- Stub axle for one side of a snake robot's hinge; the joint swings ±135° on it.
- Measured outward from the joint's middle, along the hinge axis:
  - inner fork arm, 7075 aluminium, 12.2 to 15.7, with a reamed 7.00 mm hole; it is 16 wide and stands free for 28 from the hinge axis to its root;
  - ball bearing F688ZZ, 8 mm bore, static rating 710 N, 15.7 to 20.7, its flange between the two arms, whose inner ring must sit tight against the inner arm;
  - outer fork arm, outer face at 20.8, with a 16 mm bearing seat.
- Inside 12.2 a cable harness moves: nothing may enter.
- Access is from outside only, and it must be removable for repair. The fork's sides are open to tools: with the joint straight and at rest, the cables keep within 1.2 mm of the middle.
- Load: 300 N radial on the bearing. No torque.
- Dry indoor air. 15 needed a year.

With no torque to pass and no room inside the arm for a nut, a plain press fit is enough. The seat is 7.03 mm in a 7.00 mm hole and ends flush with the arm's inner face, clear of the cables.

The arm must be backed while the pin is pressed in. The 0.03 mm of interference gives about 140 MPa on the 2.9 mm of seat between the lead-ins, so at a friction of 0.15 the force is 140 × π × 7 × 2.9 × 0.15, or 1.3 kN. On the free arm that would be 1300 × 28 / (16 × 3.5² / 6), or about 1100 MPa, over twice the yield of 7075. So a clamp's jaw, 8 mm thick and with an 8 mm hole for the pin's end, goes in behind the arm from the fork's side, and comes out before the joint moves.

The load acts 2.5 mm outside the arm, so the bending is 0.75 N m, or about 23 MPa in a 7 mm pin with a 3 mm hole. Strength is no issue; 42CrMo4 is chosen so that the press fit and the thread survive being drawn out. The pin is turned and tapped.

The journal is 7.99 mm, an easy fit in the bearing. It begins 0.2 mm outside the arm, so the 9.6 mm head meets the inner ring first and holds it against the arm. An M3 thread runs right through: a screw in it draws the pin out from outside, against a sleeve on the outer arm. The screw may go in 9 mm at most, or it enters the cables' room. The pull, again about 1.3 kN, passes through the balls of a bearing rated at 710 N, so a new bearing is fitted each time.

The model, in FreeCAD:

```python
"""Hinge pin. Pressed into the inner fork's arm until its head meets the bearing; the thread is for drawing it out."""

import FreeCAD as App
import Part
from FreeCAD import Vector

BREAK = 0.3  # lead-in chamfers
BEARING_FIT = 0.01
OUTER_GAP = 33.6
INNER_GAP = 24.4
PIN_D = 8
PIN_BEARING_W = 5
PIN_FLANGE_T = 1.1
INNER_W = OUTER_GAP - 2 * PIN_FLANGE_T
PIN_HEAD_D = 9.6
PIN_HEAD_T = 0.8
PIN_SEAT, PIN_TIGHT, PIN_SHORT = 7, 0.03, 0.2  # the journal ends short of the arm, so that the head clamps
M3 = 3


def half_section(points):
    """A turned piece's section, from (radius, z)."""
    corners = [Vector(r, 0, z) for r, z in points]
    return Part.Face(Part.makePolygon(corners + corners[:1]))


HUB_END = INNER_GAP / 2
PIN_JOURNAL_D, SEAT_END, PIN_HEAD = PIN_D - BEARING_FIT, INNER_W / 2 + PIN_SHORT, INNER_W / 2 + PIN_BEARING_W
PIN_END = PIN_HEAD + PIN_HEAD_T
PIN_TOP = [(PIN_JOURNAL_D / 2, PIN_HEAD), (PIN_HEAD_D / 2, PIN_HEAD), (PIN_HEAD_D / 2, PIN_END - BREAK), (PIN_HEAD_D / 2 - BREAK, PIN_END)]
HINGE_SEAT_R = (PIN_SEAT + PIN_TIGHT) / 2
HINGE_PIN_OUTSIDE = [(HINGE_SEAT_R - BREAK, HUB_END), (HINGE_SEAT_R, HUB_END + BREAK), (HINGE_SEAT_R, SEAT_END), (PIN_JOURNAL_D / 2 - BREAK, SEAT_END),
                     (PIN_JOURNAL_D / 2, SEAT_END + BREAK)] + PIN_TOP

stub = half_section([(M3 / 2, HUB_END), *HINGE_PIN_OUTSIDE, (M3 / 2, PIN_END)]).revolve(Vector(0, 0, 0), Vector(0, 0, 1), 360)

result = stub
Part.show(result)
```
